- Top and sides of a housing for control electronics, behind an upright steel wall on a tow tractor.
- Datum: the wall's rear face, on the centre line, at the level of the housing's floor. The wall is 813 mm wide and its top edge lies 268 up.
- Inside, a panel covers 310 mm to each side, from 13 to 258 up; its cables need 250 mm behind the wall.
- A removable rear cover has its inner face at 271.5 mm. Foam 3 mm thick between them is to be squeezed by a third.
- On top: a console on M6 screws 230 to each side, 45.5 and 225.5 behind the wall; its cables, in a 44 mm grommet hole, at 165.5; an antenna with a 22 mm barrel, 341 to the left, seen from the tractor's front, and 225.5 back.
- On each side: a lamp 187.5 back and 237 up, with M4 screws 32 either side of it and a 10 mm plug at its back; inside, a clip for its cable on an M8 screw, 35.5 back and 253 up.
- A 120 kg driver holds on to the console; hard braking pulls with about 320 N. 40 a year.

I make top and sides from one sheet with two bends. That leaves no seam along the upper corners, where the driver's pull on the console enters the sides. The sheet is 3.04 mm S235, bent to an inside radius of 3.5 mm. It welds directly to the wall and holds four full turns of an M4 thread for the lamps.

The shell is 768 mm wide, so the panel has 71 mm free at each side for cables. It stands 271 mm high, which brings the top's underside level with the wall's upper edge for a plain weld. Its rear rim stops 269.5 mm from the wall. The gap of 2 mm to the cover squeezes the foam from 3 to 2.

The console's four holes take pressed-in nuts, because nobody can hold a loose nut behind the panel's cables. Open edges are ground by 0.4 mm, but the weld's root stays as cut.

CAD program (build123d, mm):

```python
"""Hood shell.

z is up and y runs back from the wall; the brief's datum lies at (0, 614.53, 987).
"""

from build123d import *

def grid(du, dv, u=0, v=0):
    """Four points, du and dv to each side of (u, v)."""
    return [(u + a * du, v + b * dv) for a in (1, -1) for b in (1, -1)]


def shifted(points, u, v):
    return [(a + u, b + v) for a, b in points]


THIN = 1.9
SHEET = 3.04
STRIP = 4.76
PLATE = 9.53
BEND = {THIN: 2.5, SHEET: 3.5, STRIP: 6}  # inside radius for each thickness
CLEAR = {3: 3.4, 4: 4.5, 5: 5.5, 6: 6.6, 8: 9, 10: 11, 12: 13.5, 16: 17.5}  # ISO 273 clearance holes
CLINCH_HOLE = 8.7
DEVICE_HOLE = 22.5
GROMMET_LARGE = 44
EDGE_BREAK = 0.4  # ground on the cut edges that a hand meets, where a piece is too large to tumble
WIDTH = 813
HALF = WIDTH / 2
BULKHEAD_Y = 605
BAY_FRONT = BULKHEAD_Y + PLATE
CLIP_DROP = 16
CAB_HALF = 384
HOOD_REAR = 886
HOOD_Z = 987
HOOD_TOP = 1258
GASKET_GAP = 2
HOOD_RIM = HOOD_REAR - GASKET_GAP
LAMP_AT = (802, 1224)
LAMP_HOLES = [(32, 0), (-32, 0)]
HOOD_CLIP_AT = (650, LAMP_AT[1] + CLIP_DROP)
ANTENNA_AT = (-341, 840)  # on the hood's fixed top, beside the console, so that no lead hangs on the cover
CON_HOLES = grid(230, 90, 0, 750)
CON_PASS = (0, 780)


def bosses(d, points, start, end, plane=Plane.XY, mode=Mode.ADD):
    """Cylinders on the open part, from start to end along the plane's normal."""
    with Locations(*[plane.location * Pos(u, v, (start + end) / 2) for u, v in points]):
        Cylinder(d / 2, abs(end - start), mode=mode)


def drill(d, points, start, end, plane=Plane.XY):
    bosses(d, points, start, end, plane, Mode.SUBTRACT)


def flats_of(part, thick):
    """The plane faces of a sheet part that are wider than it is thick."""
    return part.faces().filter_by(GeomType.PLANE).filter_by(lambda face: 2 * face.area > thick * face.outer_wire().length)


def rims(part, thick):
    """The cut edges round the flats of an open sheet part: outline and windows, without round holes and bend lines."""
    borders = {face: set(face.edges()) for face in part.faces()}
    normals = lambda edge: [face.normal_at(edge @ 0.5) for face, edges in borders.items() if edge in edges]
    return flats_of(part, thick).edges().filter_by(lambda edge: not edge.is_closed and abs(Vector.dot(*normals(edge))) < 0.5)


def break_edges(edges, size):
    """Chamfers these edges of the open part; size 0 leaves the blank as it is cut."""
    if size:
        chamfer(edges, size)


def bent(points, thick, radii):
    """Section of a bent sheet. The points follow one face; the sheet lies to their left, or right if thick is negative."""
    face = [Vector(*p) for p in points]
    ways = [(b - a).normalized() for a, b in zip(face, face[1:])]
    left = [Vector(-w.Y, w.X) for w in ways]
    back = [p + (m + n) * (thick / (1 + m.dot(n))) for p, m, n in zip(face, [left[0], *left], [*left, left[-1]])]
    with BuildSketch() as shape:
        Polygon(*face, *back[::-1], align=None)
        for k, r in enumerate(radii, 1):
            inside, outside = (back[k], face[k]) if ways[k - 1].cross(ways[k]).Z * thick > 0 else (face[k], back[k])
            fillet(shape.vertices().sort_by_distance(inside)[0], r)
            fillet(shape.vertices().sort_by_distance(outside)[0], r + abs(thick))
    return shape.sketch


edge_break = EDGE_BREAK

with BuildPart() as part:
    with BuildSketch(Plane.XZ.offset(-BAY_FRONT)):
        add(bent([(CAB_HALF, HOOD_Z), (CAB_HALF, HOOD_TOP), (-CAB_HALF, HOOD_TOP), (-CAB_HALF, HOOD_Z)], SHEET, [BEND[SHEET]] * 2))
    extrude(amount=BAY_FRONT - HOOD_RIM)
    drill(CLINCH_HOLE, CON_HOLES, HOOD_TOP - SHEET, HOOD_TOP)
    drill(GROMMET_LARGE, [CON_PASS], HOOD_TOP - SHEET, HOOD_TOP)
    drill(DEVICE_HOLE, [ANTENNA_AT], HOOD_TOP - SHEET, HOOD_TOP)
    drill(4, shifted(LAMP_HOLES, *LAMP_AT), -HALF, HALF, Plane.YZ)
    drill(CLEAR[8], [HOOD_CLIP_AT], -HALF, HALF, Plane.YZ)
    drill(14, [LAMP_AT], -HALF, HALF, Plane.YZ)
    front = rims(part, SHEET).group_by(Axis.Y)[0]
    root = front.filter_by(lambda edge: abs(edge.center().X) < CAB_HALF - 1 and edge.center().Z < HOOD_TOP - 1)  # of the weld to the bulkhead
    break_edges(rims(part, SHEET) - root, edge_break)

result = part.part
```
